A drone's liquid tank is lowered by hand into its frame, and its shoulder needs guiding on each side so that it lands square on its supports. This is the right-hand guide, 200 a year.

Datum is the frame's middle: u forward along the rail, y to the left, w up from the rail's mid-height. The rail slopes 10.5° down toward the nose. Its top is at w = 35, between y = -180 and -210, with flush M5 threads at u = -104 and -50, y = -194.

The tank has a recess in its side. The recess's upright face is at y = -206, and its level roof is 89 mm above the datum. Measured level, it runs from the tank's back, 108 mm behind the datum, to 12 mm behind it. Over the rail, the landed tank's underside is at w = 45. The tank must slide down past the guide without binding and mustn't rest on it. Forces are a hand's push, some 100 N sideways. Wet with pesticide.

A hand's push needs little metal, so an angle of 2 mm 5052-H32 sheet, laser-cut, bent once and powder-coated, is enough. At 200 a year it needs no tool.

The foot lies on the rail and takes two M5 button screws, whose heads end 5 mm below the tank. The upright leg stands at the rail's outer edge, with its inner face at y = -208. That leaves 2 mm to the tank's recess: enough to slide, and close enough to steer.

The rail slopes but the recess's roof is level, so I cut the leg's top edge level too, 81 mm above the datum. It stays 8 mm below the roof along its whole length of about 82 mm, and the tank's weight never reaches it. The leg's ends are upright. Rounded upper corners keep the leg's points from digging into the tank. The edge between them is drawn square, and the tank rubs on it as it comes down, so it must be broken by 0.5 mm before coating.

CAD program (build123d, mm):

```python
"""Right tank seat."""

import math
from collections import namedtuple
from functools import cache
from build123d import *

frame_z, frame_slope = 554, 10.5  # middle of the rails; the nose is down
rail_h = 70
rail_w = 30
rail_in = 180  # half the clear width of the frame
rail_out = rail_in + rail_w
rail_top = rail_h / 2
ADD, CUT = Mode.ADD, Mode.SUBTRACT
UP = (0, 0, 1)


def cos(angle):
    return math.cos(math.radians(angle))


def tan(angle):
    return math.tan(math.radians(angle))


def spot(frame, *point):
    """A point of a local frame, in the frame above it."""
    return (frame * Pos(*point)).position


RAIL = Pos(0, 0, frame_z) * Rot(0, frame_slope, 0)  # u along the rails, y across, w square to them


def outline(corners, plane=Plane.XY):
    """A sketch through corners (x, y) or (x, y, radius)."""
    with BuildSketch(plane) as sketch:
        Polygon(*[c[:2] for c in corners], align=None)
        for c in corners:
            if len(c) > 2:
                fillet(sketch.vertices().sort_by_distance((c[0], c[1], 0))[0], c[2])
    return sketch.sketch


def grown(corners, by):
    """An outline with every side moved outward."""
    turn = math.copysign(1, sum(a[0] * b[1] - b[0] * a[1] for a, b in zip(corners, corners[1:] + corners[:1])))
    out = []
    for a, b, c in zip(corners[-1:] + corners, corners, corners[1:] + corners[:1]):
        n, m = (Vector(q[1] - p[1], p[0] - q[0]).normalized() * turn for p, q in ((a, b), (b, c)))
        p, outer = Vector(b[0], b[1]) + (n + m) * (by / (1 + n.dot(m))), math.copysign(1, n.cross(m).Z * turn)
        out.append((p.X, p.Y, *[r + outer * by for r in b[2:] if r + outer * by > 0]))
    return out


def slab(corners, start, end, along="Z", mode=ADD, taper=0):
    """Extrudes an outline from start to end, narrowing by taper degrees. Its corners are (x, y) along Z, (x, z) along Y, (y, z) along X."""
    plane = lambda at: {"X": Plane.YZ.offset(at), "Y": Plane.XZ.offset(-at), "Z": Plane.XY.offset(at)}[along]
    if taper:
        loft([outline(corners, plane(start)), outline(grown(corners, -abs(end - start) * tan(taper)), plane(end))], ruled=True, mode=mode)
    else:
        extrude(outline(corners, plane(start)), abs(end - start), dir=(plane(end).origin - plane(start).origin).normalized(), mode=mode)


Bore = namedtuple("Bore", "kind at way d depth")  # through, blind, flat, ream, ream blind, tap (blind), tap through, sink
PITCH = {2.5: 0.45, 3: 0.5, 4: 0.7, 5: 0.8, 6: 1, 8: 1.25, 10: 1.5}
CLEAR = {3: 3.4, 4: 4.5, 5: 5.5, 6: 6.6, 8: 9}


def drill(holes):
    cutters = []
    for h in holes:
        plane = Plane(h.at, z_dir=h.way)
        cutters.append(Solid.make_cone(h.d / 2, h.d / 2 - h.depth, h.depth, plane) if h.kind == "sink" else Solid.make_cylinder(h.d / 2, h.depth, plane))
        if h.kind == "tap":
            cutters.append(Solid.make_cylinder((h.d - PITCH[h.d]) / 2, h.depth + 2.5 * PITCH[h.d], plane))
        if h.kind == "ream blind":
            cutters += [Solid.make_cylinder(h.d / 2 - 0.15, h.depth + 1, plane), Solid.make_cone(h.d / 2 - 0.15, 0, (h.d / 2 - 0.15) * tan(20), plane.offset(h.depth + 1))]
    add(cutters, mode=CUT)


def flange(sheet, a, b, angle, t, radius, corners):
    """Bends a flange up from the edge a-b of a sheet that lies to its left. Its outline is (along from the middle, out)."""
    a, b = sheet.from_local_coords(a), sheet.from_local_coords(b)
    along = (b - a).normalized()
    axis = Axis(a + sheet.z_dir * (t + radius if angle > 0 else -radius), along * -math.copysign(1, angle))
    revolve(Face(Wire.make_polygon([a, b, b + sheet.z_dir * t, a + sheet.z_dir * t])), axis, abs(angle))
    start = Plane((a + b) / 2, -along, sheet.z_dir)
    plane = Plane(Face.make_rect(1, 1, start).rotate(axis, abs(angle)).center(), -along, sheet.z_dir.rotate(axis, abs(angle)))
    extrude(outline(corners, plane), t, dir=plane.z_dir)
    return plane


cell_y = 194
seat_screws = (-104, -50)


def to_rail(x, z):
    p = spot(RAIL.inverse(), x, 0, z)
    return p.X, p.Z


seat_t, seat_top, seat_x = 2, 635, (-110, -28)


@cache
def make_tank_seat(side):
    """Guides the tank's shoulder as it is lowered."""
    y, floor = rail_out - 2 * seat_t, Plane.XY.offset(rail_top)
    (u0, w0), (u1, w1) = (to_rail(x, seat_top) for x in seat_x)
    a, b = (x / cos(frame_slope) - (rail_top + 2 * seat_t) * tan(frame_slope) for x in seat_x)
    middle, root = (a + b) / 2, rail_top + 2 * seat_t
    with BuildPart() as seat:
        slab([(a, side * y), (a, side * rail_in, 3), (b, side * rail_in, 3), (b, side * y)], rail_top, rail_top + seat_t)
        ends = ((b, y), (a, y)) if side > 0 else ((a, -y), (b, -y))
        flange(floor, *ends, 90, seat_t, seat_t, [(side * (u - middle), w - root, *r) for u, w, *r in ((a, root), (b, root), (u1, w1, 3), (u0, w0, 3))])
        drill([Bore("through", (u, side * cell_y, rail_top), UP, CLEAR[5], seat_t) for u in seat_screws])
    return seat.part


result = make_tank_seat(-1)
```
